Thin leads lie open in the outer face of a camera gimbal's pan arm. They need a cover that comes off without harm, because screws sit under it.

Datum: the camera ball's centre; the pan axis is z and the arm reaches back along +y. The arm is 14 wide. Its top face at z 53.5 and back face at y 68 meet in a bend of radius 16. A groove 4 wide runs along the middle of both. At the lower end, round y 68, z 0, the arm widens to a disc of 28 with a pocket 23.5 across. Above the arm hangs a fixed motor housing of radius 17 about the pan axis, with its lower edge at z 54. The arm turns under it without end, at up to 120°/s.

Showers and dust; no load. 100 a year.

The cover is a skin 1.5 thick that follows the arm: along the top, round the bend at an outer radius of 17.5, and down the back to a disc of 28. A curved strip with a disc would need a mould for 100 pieces, so it is printed in PA12.

It is as wide as the arm, 14. Beside the 4 mm groove that leaves a flat land of 5 on each side, wide enough for double-sided tape, and the cover can be peeled off to reach the screws. The disc overlaps the pocket by just over 2 all round.

The top needs care. The housing's edge hangs only 0.5 above the arm, so a 1.5 skin would strike it. The cover is therefore cut back to a radius of 18 about the pan axis and clears the turning gap by 1. The short piece of groove further in lies under the housing.

CAD program (CadQuery, mm):

```python
"""Pan arm cover."""

import math

import cadquery as cq

GM_H = 14
YOKE_BACK = 48
COVER_T = 1.5
DISC_BLEND = 4
PAN_ARM_T, PAN_ARM_W, PAN_ARM_TOP, PAN_ARM_R, ROLL_DISC = 6, 14, 53.5, 16, 28
PAN_ARM_BACK = YOKE_BACK + GM_H + PAN_ARM_T
HOUSING_D = 34


def keyhole(disc, width, length, plane):
    """A disc with a bar that runs along the plane's y."""
    blend_x = width / 2 + DISC_BLEND
    blend_y = math.sqrt((disc / 2 + DISC_BLEND) ** 2 - blend_x**2)
    k = disc / (disc + 2 * DISC_BLEND)
    return (
        cq.Workplane(plane)
        .moveTo(-width / 2, length)
        .lineTo(width / 2, length)
        .lineTo(width / 2, blend_y)
        .tangentArcPoint((k * blend_x, k * blend_y), relative=False)
        .threePointArc((0, -disc / 2), (-k * blend_x, k * blend_y))
        .tangentArcPoint((-width / 2, blend_y), relative=False)
        .close()
    )


def pan_arm_side(outer, inner):
    """A band of the arm's side view, between two depths under its outer face."""
    bend_y, bend_z = PAN_ARM_BACK - PAN_ARM_R, PAN_ARM_TOP - PAN_ARM_R
    return (
        cq.Workplane("YZ")
        .moveTo(0, PAN_ARM_TOP - inner)
        .lineTo(bend_y, PAN_ARM_TOP - inner)
        .tangentArcPoint((PAN_ARM_BACK - inner, bend_z), relative=False)
        .lineTo(PAN_ARM_BACK - inner, 0)
        .lineTo(PAN_ARM_BACK - outer, 0)
        .lineTo(PAN_ARM_BACK - outer, bend_z)
        .tangentArcPoint((bend_y, PAN_ARM_TOP - outer), relative=False)
        .lineTo(0, PAN_ARM_TOP - outer)
        .close()
    )


ROLL_FACE = cq.Plane(origin=(0, PAN_ARM_BACK, 0), xDir=(-1, 0, 0), normal=(0, 1, 0))

housing = cq.Workplane("XY", origin=(0, 0, PAN_ARM_TOP)).circle(HOUSING_D / 2 + 1).extrude(COVER_T)

result = (
    pan_arm_side(-COVER_T, 0)
    .extrude(PAN_ARM_W / 2, both=True)
    .union(keyhole(ROLL_DISC, PAN_ARM_W, 36, ROLL_FACE).extrude(COVER_T))
    .cut(housing)
)
```
